To take a hot metal block out of a tube heater, the user screws a handle into its top and pulls straight up. This is the handle's stem: one end goes into an M5 thread 10 mm deep in the block, the other into a ball knob of 20 mm with an M5 thread 9.1 deep, fixed with thread locker. Measured from the block's top face, tube caps beside the hole stand up to 8 mm high, and fingers on the knob should stay at least 40 mm above that face. The lift is 2.3 N at up to 100 °C, repeated at every wash; 5,000 stems a year.

The load is tiny, so heat, wear and handling decide. Stainless 303 turns freely, resists washing and conducts heat poorly for a metal, which keeps the knob cooler.

The stem is 6 mm bright bar, 70 mm long, so the middle needs no turning. Both ends are the same: 8 mm of reduced length, of which 6.5 is M5 thread and 1.5 a relief of 3.8 mm diameter. The relief lets the thread run out, so the shoulder seats flat on block and knob and tells the user that the thread is home. Neither hole bottoms first.

Between the shoulders 54 mm remain, which holds the knob well above the block and the tube caps. Equal ends mean one turning program and no wrong way round at assembly.

CAD program (CadQuery, mm):

```python
"""Lifter rod: the handle's stem, upright, with its origin at mid-length. The block's top face is at z = -27."""

import cadquery as cq

LIFTER_D = 5
ROD_D, ROD_L, ROD_THREAD, RELIEF_D, RELIEF_W = 6, 70, 8, 3.8, 1.5  # the lifter

result = (
    cq.Workplane("XY")
    .circle(ROD_D / 2)
    .extrude(ROD_L / 2 - ROD_THREAD)
    .faces(">Z")
    .workplane()
    .circle(RELIEF_D / 2)
    .extrude(RELIEF_W)
    .faces(">Z")
    .workplane()
    .circle(LIFTER_D / 2)
    .extrude(ROD_THREAD - RELIEF_W)
    .faces(">Z")
    .edges()
    .chamfer(0.5)
    .mirror("XY", union=True)
)
```
